- Shields wiring and batteries from a rocket engine's hot chamber wall during 14 s burns and while it cools.
- Chamber: 186 mm across, upright. Datum for heights: the top of the deck that it passes through, in a 194 mm opening.
- From 119 mm up, a ring of 189 mm takes over from the chamber.
- A spark plug's seat, 20 mm across, is centred 131 mm up and must stay free.
- A wiring loom passes with its centre about 109 mm from the engine's axis.
- Must come off without touching the engine's welds, because the engine is lowered through the deck.
- Two a year.

The loom leaves little room, so the insulation has to be thin, soft and proof against a glowing wall. I use 6 mm ceramic fibre felt, rated for 1260 °C. Its outside then lies about 99 mm from the axis.

The felt alone doesn't keep the loom cool enough for common wire. I take the glowing wall at 600 °C. Felt of 0.1 W/m K passes 17 W/m² K through 6 mm, and air and radiation take about 23 W/m² K from its outside. That settles at (17 × 600 + 23 × 25) / 40, or about 270 °C, while PVC wire and common nylon ties stand 105 °C at most. I ask the loom's designer for PTFE-insulated wires, which stand 260 °C, and steel ties along the wrap's whole height of 128 mm. The loom must not touch the felt.

One strip, 128 mm high and about 620 mm long, is cut and rolled round the chamber. Its outer 2 mm stand on the deck, so it covers the 4 mm gap round the chamber. Its upper 9 mm lap over the ring, where the soft felt simply gives.

A notch 9 mm deep and about 32 mm wide in the top edge clears the spark plug's seat. The ends meet at a single upright seam with a gap of under 2 mm when cold. At 600 °C the chamber's girth grows by about 6 mm, which opens the gap to about 7.5 mm, and plain butted ends would bare the glowing wall there. So each end is cut to half its thickness over 20 mm, and the halves lap. They cover each other by 18 mm cold and still by 12 mm hot, and the seam stays 6 mm thick under the ties. Where the gaps open, only one half covers the wall: 3 mm of felt passes 33 W/m² K, and its outside settles at (33 × 600 + 23 × 25) / 56, or about 360 °C. These two narrow stripes lie a quarter turn or more from the loom. Tied on from outside, the wrap opens at that seam and comes away whole before the engine is lowered.

Refractory ceramic fibre is classed as a carcinogen when its dust is breathed in. Whoever cuts the felt or takes it off must wear an FFP3 mask and gloves, dampen the felt once it is cold, and bag the scraps.

The part in build123d (millimetres):

```python
"""Heat wrap."""

from build123d import *

LOWER_D = 186
PLUG_ANGLE = -15
WRAP_T, WRAP_H, WRAP_GAP, WRAP_SEAM, WRAP_NOTCH, WRAP_NOTCH_H = 6, 128, 1, 90, 20, 9  # gap, seam and the spark plug's notch in degrees
WRAP_LAP, WRAP_LAP_T = 12, 2.9  # the thinned ends: length in degrees, and thickness
WRAP_IN_R, NOTCH_START = LOWER_D / 2 - 0.1, (PLUG_ANGLE - WRAP_SEAM) % 360 - WRAP_NOTCH / 2

with BuildPart() as wrap:
    with BuildSketch(Plane.XZ):
        with Locations((WRAP_IN_R, 0)):
            Rectangle(WRAP_T, WRAP_H, align=Align.MIN)
    revolve(axis=Axis.Z, revolution_arc=360 - WRAP_GAP - WRAP_LAP)
    # The ends lap, inner half and outer half, so that the seam stays covered when the hot chamber grows
    for start, r in ((360 - WRAP_LAP, WRAP_IN_R), (360 - WRAP_GAP - WRAP_LAP, WRAP_IN_R + WRAP_T - WRAP_LAP_T)):
        with BuildSketch(Plane.XZ.rotated((0, 0, start))):
            with Locations((r, 0)):
                Rectangle(WRAP_LAP_T, WRAP_H, align=Align.MIN)
        revolve(axis=Axis.Z, revolution_arc=WRAP_LAP)
    with BuildSketch(Plane.XZ.rotated((0, 0, NOTCH_START))):
        with Locations((WRAP_IN_R, WRAP_H)):
            Rectangle(3 * WRAP_T, 2 * WRAP_NOTCH_H)
    revolve(axis=Axis.Z, revolution_arc=WRAP_NOTCH, mode=Mode.SUBTRACT)

result = wrap.part
```
